Sample plates sit in a clear plastic nest on a swinging tray. Along each short end of the nest, a thin ledge has to carry the plate's skirt.

- The nest's end wall is 86.2 mm long. The skirt is 1.5 mm thick and stands 0.3 mm inside the wall.
- The ledge's top is level with the underside of the nest's wall. The recess beneath the wall is 2 mm high, 92.9 mm long, and extends 10.5 mm outwards from the wall's inner face. It is open below.
- A heating block rises through the nest, so the ledge may reach at most 4 mm inwards.
- When the plate is pulled off the block, the skirt presses down with up to 30 N along this end.
- A thumb may push 10 N on one spot at the inner edge. The ledge must spring back.
- Wiped with 70% ethanol. 1,000 a year.

A ledge this shallow that must recover from a thumb calls for spring metal. I use 0.3 mm beryllium copper, 88.9 mm long. It reaches 3 mm inside the nest's wall and 9 mm outside it, where its top is glued under the wall.

Slots 0.6 mm wide divide the inner edge into 14 fingers on a 6.35 mm pitch, each 5.75 mm wide over most of the length. With 10 N at one finger's tip, the stress is 10 x 3 / 0.086 = 350 MPa. Annealed stainless steel would stay bent; hardened beryllium copper springs back. The 30 N from the skirt, shared by the fingers about 1.1 mm from the wall, gives only some 27 MPa.

The outer edge is slotted in the same way and turned down at 45 degrees, with an inside radius of two thicknesses so that it does not crack. A row of 1.8 mm holes runs along the middle. The outline is photo-etched, because laser cutting beryllium copper gives off fume that harms the lungs. The outer fingers are then folded on a press brake.

CAD program (CadQuery, mm):

```python
"""End strip."""

import math

import cadquery as cq

FINGER, FINGERS, STRIP_T, STRIP_IN, STRIP_OUT = 6.35, {"end": 14, "side": 11}, 0.3, 3, 9

count = FINGERS["end"]

m, half = STRIP_T / 2, count * FINGER / 2
inner = 2 * STRIP_T  # inside bend radius
outer = inner + STRIP_T
bend_y = STRIP_OUT - 1.8 - (inner + m) * math.tan(math.radians(22.5))
d = m * math.sqrt(0.5)


def on_bend(radius, angle):
    """A point of the bend, at an angle from its start."""
    a = math.radians(angle)
    return bend_y + radius * math.sin(a), -outer + radius * math.cos(a)


strip = (
    cq.Workplane("YZ", origin=(-half, 0, 0))
    .moveTo(-STRIP_IN, 0)
    .lineTo(*on_bend(outer, 0))
    .threePointArc(on_bend(outer, 22.5), on_bend(outer, 45))
    .lineTo(STRIP_OUT + d, -m - 1.8 + d)
    .lineTo(STRIP_OUT - d, -m - 1.8 - d)
    .lineTo(*on_bend(inner, 45))
    .threePointArc(on_bend(inner, 22.5), on_bend(inner, 0))
    .lineTo(-STRIP_IN, -STRIP_T)
    .close()
    .extrude(2 * half)
)

slots = (
    cq.Workplane("XY")
    .center(0, (STRIP_OUT + 2 - STRIP_IN) / 2)
    .rarray(FINGER, STRIP_OUT + 2 + STRIP_IN, count - 1, 2)
    .rect(0.6, 10)
    .extrude(-4)
)
holes = (
    cq.Workplane("XY")
    .center(0, 4.3)
    .rarray(FINGER, 1, count, 1)
    .circle(0.9)
    .extrude(-4)
)

result = strip.cut(slots).cut(holes)
```
